- Carries the pin on which a step ladder's rear leg swings, behind the front rail.
- Datum: the pin's axis, level, 12 mm behind the rail's flat back.
- Rail: closed aluminium tube, 38 mm wide, wall 1.2 mm. It has two 4.9 mm holes on its centre line, level with the pin and 24 mm below it.
- Leg: its head has two cheeks with a slot 30.6 mm wide between them, open to the front and the top, which ends 8.5 mm behind the pin and 9 mm below it. Below the slot, the folded leg's front lies at least 11.6 mm behind the rail's back. A 5 mm pin passes through both cheeks and this part.
- Motion: the leg swings 43.5°, from parallel with the rail to fully open.
- Load: the leg hangs from the pin with up to 500 N, or 750 N at proof load.
- Indoors, within reach of fingers.
- Two per ladder, 120,000 a year.

The slot and the pin ask for two ears that stand off a flat back, which is a channel: 30 mm wide, punched and folded from 1.5 mm S235 strip in a progressive die. That leaves 0.6 mm of play in the slot. At proof load each ear's hole sees 750 / (2 × 5 × 1.5) = 50 MPa, so mild steel is enough.

The ears are rounded at 7 mm about the pin. The pin holes are 5.3 mm, which leaves room for the powder coat. The back runs from 10 mm above the pin to 34 mm below it, past the lower rivet, and flanges 8 mm high stiffen it all along. Its two holes are 5.1 mm, for 4.8 mm blind rivets, since only the outside of the rail can be reached. The bends have an inner radius of 1.5 mm, one thickness.

The part in FreeCAD (millimetres):

```python
"""Hinge bracket. A channel along x, which points up the rail, with its back on z = 0. The pin's axis is at x = 0, z = 12."""

import FreeCAD as App
import Part
from FreeCAD import Vector

HINGE_OUT = 12
KNUCKLE_R = 7
BRACKET_W, BRACKET_UP, BRACKET_DOWN, BRACKET_RIM, BRACKET_T, BRACKET_BEND = 30, 10, 34, 8, 1.5, 1.5
BRACKET_RIVETS = (0, -24)
PIN_HOLE = 5.3
BIG_RIVET_HOLE = 4.9
COAT_ROOM = 0.2  # punched holes are larger, for the powder coat


def bracket_side():
    """A flange of the hinge bracket with its ear, as wide as the channel and more; x runs along the rail, z away from its back."""
    y = -BRACKET_W
    right = Part.makePolygon([
        Vector(-BRACKET_DOWN, y, 0),
        Vector(BRACKET_UP, y, 0),
        Vector(BRACKET_UP, y, BRACKET_RIM),
        Vector(KNUCKLE_R, y, BRACKET_RIM),
        Vector(KNUCKLE_R, y, HINGE_OUT),
    ])
    knuckle = Part.Arc(
        Vector(KNUCKLE_R, y, HINGE_OUT),
        Vector(0, y, HINGE_OUT + KNUCKLE_R),
        Vector(-KNUCKLE_R, y, HINGE_OUT),
    ).toShape()
    left = Part.makePolygon([
        Vector(-KNUCKLE_R, y, HINGE_OUT),
        Vector(-KNUCKLE_R, y, BRACKET_RIM),
        Vector(-BRACKET_DOWN, y, BRACKET_RIM),
        Vector(-BRACKET_DOWN, y, 0),
    ])
    outline = Part.Wire(right.Edges + [knuckle] + left.Edges)
    side = Part.Face(outline).extrude(Vector(0, 2 * BRACKET_W, 0))

    # the corners at the height of the rim
    corners = [
        e for e in side.Edges
        if abs(e.CenterOfMass.y) < 1e-4 and abs(e.CenterOfMass.z - BRACKET_RIM) < 1e-4
    ]
    side = side.makeFillet(1, corners)
    pin_hole = Part.makeCylinder(PIN_HOLE / 2, 2 * BRACKET_W, Vector(0, y, HINGE_OUT), Vector(0, 1, 0))
    return side.cut(pin_hole)


def channel_block(width, bend):
    """A block along x with its back on z = 0 and the two long edges of the back rounded."""
    block = Part.makeBox(2 * BRACKET_DOWN, width, 2 * HINGE_OUT, Vector(-BRACKET_DOWN, -width / 2, 0))
    edges = [
        e for e in block.Edges
        if abs(e.CenterOfMass.x) < 1e-4 and abs(e.CenterOfMass.z) < 1e-4
    ]
    return block.makeFillet(bend, edges)


inside = channel_block(BRACKET_W - 2 * BRACKET_T, BRACKET_BEND).translated(Vector(0, 0, BRACKET_T))
rivet_holes = [
    Part.makeCylinder((BIG_RIVET_HOLE + COAT_ROOM) / 2, BRACKET_RIM, Vector(at, 0, 0))
    for at in BRACKET_RIVETS
]

bracket = channel_block(BRACKET_W, BRACKET_BEND + BRACKET_T).cut(inside).common(bracket_side())
for rivet_hole in rivet_holes:
    bracket = bracket.cut(rivet_hole)

result = bracket.removeSplitter()
Part.show(result)
```
